A ring-shaped brake magnet needs a carrier on which its coil is wound before it goes into the steel body.

- The body's groove is 47 mm inside, 72 mm outside and 15 mm deep. Resin is poured over the carrier afterwards and needs about 1 mm above it.
- The coil has 725 turns of 0.355 mm enamelled wire, for 24 V and 1 A. With enamel it needs at least 113 mm² of section.
- Both coil ends leave outward, 3 mm below the body's face.
- The wire must not touch the steel.
- About 100 °C around it at rated load, plus 24 W from the coil; flame-retardant.
- 6,000 a year.

The groove fixes the outside, so the task is to leave as much of it as possible to copper. The bobbin is a plain spool, 14 mm high and 71.4 mm over its flanges. Its bore widens from 47.2 mm at the groove's floor to 47.6 mm at the mouth, which lets the mould's core draw. Its core wall thus thins from 1.2 to 1 mm, and its flanges are about 1 mm. Between them remain 11.8 mm by more than 10 mm, enough for the 113 mm² of wire.

Flame-retardant PBT with 30% glass stays stiff under the winding's squeeze and insulates the coil from the steel.

The winding room is an undercut all round, so two slides form it, while core and cavity close along the axis. The flanges thin from 1.1 mm at the root to 0.9 mm at the rim, which lets the slides draw. The roots are rounded by 0.4 mm.

The coil's ends leave between the flanges, so neither flange needs a notch.

The part in CadQuery (millimetres):

```python
"""Brake bobbin. z = 0 is the flange face under the resin, 1 mm below the body's face; +z points to the groove's floor."""

import cadquery as cq

coil_id = 47
coil_od = 72
coil_t = 15
bobbin_t = 1

bobbin_h, bobbin_r = coil_t - 1, coil_od / 2 - 0.3

inner, outer, wind = coil_id / 2 + 0.1, bobbin_r, coil_id / 2 + 0.3 + bobbin_t
bobbin = (
    cq.Workplane("XZ")
    .polyline([(inner + 0.2, 0), (outer, 0), (outer, bobbin_t - 0.1), (wind, bobbin_t + 0.1), (wind, bobbin_h - bobbin_t - 0.1),
               (outer, bobbin_h - bobbin_t + 0.1), (outer, bobbin_h), (inner, bobbin_h)])
    .close()
    .revolve(360, (0, 0, 0), (0, 1, 0))
    # the two corners at the foot of the winding space
    .edges(cq.selectors.RadiusNthSelector(2))
    .fillet(0.4)
)

result = bobbin
```
